- Job: stiffen a hollow lifting arm where its actuator pulls on it.
- The arm is a welded box of 2.5 mm plate. Its two inner side plates are 130 mm apart, and it is 47.6 to 48.0 mm deep inside at the two places concerned.
- Two lugs, 6 mm thick, stand lengthwise on the top plate, 17 mm each side of the centre line. The ribs sit below them, 80 mm apart along the machine.
- At the actuator's full 6 kN the lugs pull one rib's place upward with about 3.2 kN, shared equally.
- The bottom plate goes on after this part and closes the box, so nothing inside can be reached afterwards.
- 600 pieces a year, two per arm.

The lugs pull in the middle of a thin plate, while the strength lies in the side plates 65 mm away. The rib is a short beam that carries the pull across.

A plain rectangle of 4 mm S235 does it, 130 mm long and 47 mm high, laser-cut. Its top edge is welded to the top plate and its ends to the side plates, all before the box is closed. The 47 mm height leaves 0.6 to 1.0 mm under it, so the bottom plate always seats on the side plates and not on the rib.

Each lug pulls with 1.6 kN at 48 mm from a side plate, which gives 77 N m. The section modulus is 4 × 47² / 6 = 1,473 mm³, so the stress is 52 MPa. Both ribs are the same, as the depth hardly changes between their places.

CAD program (CadQuery, mm):

```python
"""Arm rib."""

import cadquery as cq

PRONG_Y = 65
ARM_RIB_H = 47
ARM_RIB_T = 4

result = cq.Workplane("XY").rect(2 * PRONG_Y, ARM_RIB_T).extrude(-ARM_RIB_H)
```
